One arm module is to roll about the arm's length. This part sits on the end of an axle and carries the next hinge. Lengths are from the socket's face that it turns against.

- Axle end: 12.6 mm across, 5.6 mm long, with a flat 5.2 mm from its axis. It is glued in, and a 22 x 5 x 2 mm pin crosses it at 2.8 mm, square to the flat.
- Hinge: axis at 23 mm, square to the axle's. The next module's ear is 24 mm across and 6 mm thick, with a pocket 21 mm across and 3.2 mm deep. In it stand 20 half cones on the 21 mm circle, 4 mm wide, 2.6 mm high, 35 degree flanks. The ears clamp to 12.4 mm overall.
- A 10 mm screw, pitch 2 mm, comes through that ear and threads into this part.
- Swing 90 degrees each way; moment 0.5 N m; roll 0.2 N m.
- 100 a year, up to 35 °C, no tooling.

The part is an L: a head 7 mm thick and 24 mm across for the axle, and a 6 mm ear for the hinge. Both stand on one flat back, so it prints in PLA with the notched wheel up and needs no support. The head ends 16 mm from the hinge axis, so that even the ramp at its foot stays 2.8 mm clear of the next ear's edge.

Printed this way, the head bends across the layers, so the part is solid. Beside the axle's seat its two walls, 11.2 x 7 mm together, see at most about 5.5 MPa at 0.5 N m (500 / 91 mm³). The ramp, at 45 degrees, eases the corner between ear and head.

The axle's seat is blind and 5.6 mm deep. Its flat floor sets the axle's angle and carries the roll torque. The cross pin goes in from the back through head and axle, so the pull does not rest on glue alone.

The wheel is 20.6 mm across and 3.2 mm high, with 20 notches. Wheel and ear together give the clamp screw 9.2 mm of thread.

The model, in CadQuery:

```python
"""Adapter rotor. Wheel eye at the origin, flat back on z = 0, its round head on -x."""

from math import ceil, radians, sqrt, tan
import cadquery as cq

PLAY = 0.2  # a side, taken off the shaft
GLUE_GAP = 0.1  # a side
EDGE = 0.4  # chamfer on bed edges and lead-ins
FLANK = 35  # of threads and teeth: prints without drooping
ROOF_ROOM = 0.2  # over a lying hole, for its bridge to sag into
THREAD_D = 10  # the hinge thread carries the clamp, not the moment
THREAD_PITCH = 2
THREAD_DEPTH = 0.85
THREAD_CREST = 0.45
EAR_D = 24
EAR_T = 6
EAR_GAP = 0.4  # left between the rims and under the wheel, so that the screw clamps through the teeth alone
TEETH = 20
POCKET_D = 21
POCKET_DEPTH = 3.2
WHEEL_D = POCKET_D - 2 * PLAY
WHEEL_H = POCKET_DEPTH
TOOTH_D = 4  # at the pocket's floor; the teeth are half cones against its wall
TOOTH_H = 2.6
ROOT_R = 1.2  # the ramp where the ear leaves the head, across the layers
AXLE_D = 13
PEG_L = 5.6  # the axle's end in the rotor
PEG_FLAT = 5.2  # from its axis
PIN_T = 2
PIN_W = 5
PIN_L = 22
HEAD_T = 7
HEAD_EDGE = 1
ROTOR_EAR = 16  # from the head to the eye


def threaded_rod(length):
    """A right-hand thread along z, with a crest on +x at z = 0. It runs on past z = 0 and z = length."""
    pitch = THREAD_PITCH
    root, crest, turns = THREAD_D / 2 - THREAD_DEPTH, THREAD_D / 2, ceil(length / pitch)
    out = crest + pitch / 40
    narrow = THREAD_CREST / 2
    wide = narrow + (out - root) * tan(radians(FLANK))
    # drawn large and scaled down: a finer helix, so that the turns meet end to end
    path = cq.Wire.makeHelix(1000 * pitch, 1000 * pitch, 1000 * root).scale(0.001)
    groove = (
        cq.Workplane("XZ")
        .polyline([(root, -narrow), (out, -wide), (out, wide), (root, narrow)])
        .close()
        .sweep(cq.Workplane(obj=path), isFrenet=True)
        .val()
    )
    grooves = [groove.moved(cq.Location((0, 0, (turn + 0.5) * pitch))) for turn in range(-2, turns + 1)]
    return (
        cq.Workplane("XY", origin=(0, 0, -pitch / 3))
        .circle(crest)
        .extrude(length + 2 * pitch / 3)
        .rotate((0, 0, 0), (0, 0, 1), 100)
        .cut(cq.Workplane().newObject(grooves), tol=1e-4)
    )


def tapped_hole(length):
    """The room of a female thread from z = 0 to length, countersunk at both ends."""
    mouth, core = THREAD_D / 2 + 0.1, THREAD_D / 2 - THREAD_DEPTH - 0.1
    depth = mouth - core
    return (
        threaded_rod(length)
        .union(cq.Workplane(obj=cq.Solid.makeCone(mouth, core, depth)))
        .union(cq.Workplane(obj=cq.Solid.makeCone(core, mouth, depth, cq.Vector(0, 0, length - depth))))
    )


def wheel():
    """The notched wheel of an ear whose back is z = 0."""
    notch = cq.Solid.makeCone(TOOTH_D / 2 - TOOTH_H * tan(radians(FLANK)), TOOTH_D / 2, TOOTH_H)
    notches = (
        cq.Workplane("XY", origin=(0, 0, EAR_T + WHEEL_H + EAR_GAP - TOOTH_H))
        .polarArray(POCKET_D / 2, 0, 360, TEETH)
        .eachpoint(lambda loc: notch.moved(loc), True)
    )
    return cq.Workplane("XY", origin=(0, 0, EAR_T)).circle(WHEEL_D / 2).extrude(WHEEL_H).cut(notches)


face = cq.Plane(origin=(-ROTOR_EAR - HEAD_T, 0, EAR_D / 2), xDir=(0, 0, 1), normal=(1, 0, 0))
seat, flat = AXLE_D / 2 - PLAY + GLUE_GAP, PEG_FLAT + GLUE_GAP
r = EAR_D / 2

head = (
    cq.Workplane(face)
    .moveTo(-r, -r)
    .lineTo(0, -r)
    .threePointArc((r, 0), (0, r))
    .lineTo(-r, r)
    .close()
    .extrude(HEAD_T)
    .faces(">X")
    .edges("not |Y")
    .fillet(HEAD_EDGE)
)
ear = (
    cq.Workplane("XY")
    .moveTo(-ROTOR_EAR - HEAD_EDGE, -r)
    .lineTo(0, -r)
    .threePointArc((r, 0), (0, r))
    .lineTo(-ROTOR_EAR - HEAD_EDGE, r)
    .close()
    .extrude(EAR_T)
)
ramp = (
    cq.Workplane("XZ")
    .polyline([
        (-ROTOR_EAR + ROOT_R, EAR_T),
        (-ROTOR_EAR - HEAD_EDGE, EAR_T + ROOT_R + HEAD_EDGE),
        (-ROTOR_EAR - HEAD_EDGE, EAR_T),
    ])
    .close()
    .extrude(EAR_D / 2, both=True)
)
rotor = head.union(ear).union(ramp).faces("<Z").edges().chamfer(EDGE)

# blind seat for the axle, which its flat floor clocks
# the top of a lying hole: two 45 degree slopes and a short bridge, in place of a round arch
half_flat = sqrt(seat**2 - flat**2)
slope = seat / sqrt(2)
top = seat + ROOF_ROOM
half_bridge = seat * sqrt(2) - top
axle_seat = (
    cq.Workplane(face)
    .moveTo(-flat, -half_flat)
    .threePointArc((0, -seat), (slope, -slope))
    .lineTo(top, -half_bridge)
    .lineTo(top, half_bridge)
    .lineTo(slope, slope)
    .threePointArc((0, seat), (-flat, half_flat))
    .close()
    .extrude(PEG_L)
)
lead_in = cq.Solid.makeCone(seat + EDGE, flat - PLAY, seat + EDGE - flat + PLAY, face.origin, face.zDir)

# slot for the cross pin, from the back
pin_slot = (
    cq.Workplane("XY")
    .center(face.origin.x + PEG_L / 2, 0)
    .rect(PIN_T + 2 * GLUE_GAP, PIN_W + 2 * GLUE_GAP)
    .extrude(PIN_L)
)

result = (
    rotor.cut(axle_seat)
    .cut(cq.Workplane(obj=lead_in))
    .cut(pin_slot)
    .union(wheel())
    .cut(tapped_hole(EAR_T + WHEEL_H))
)
```
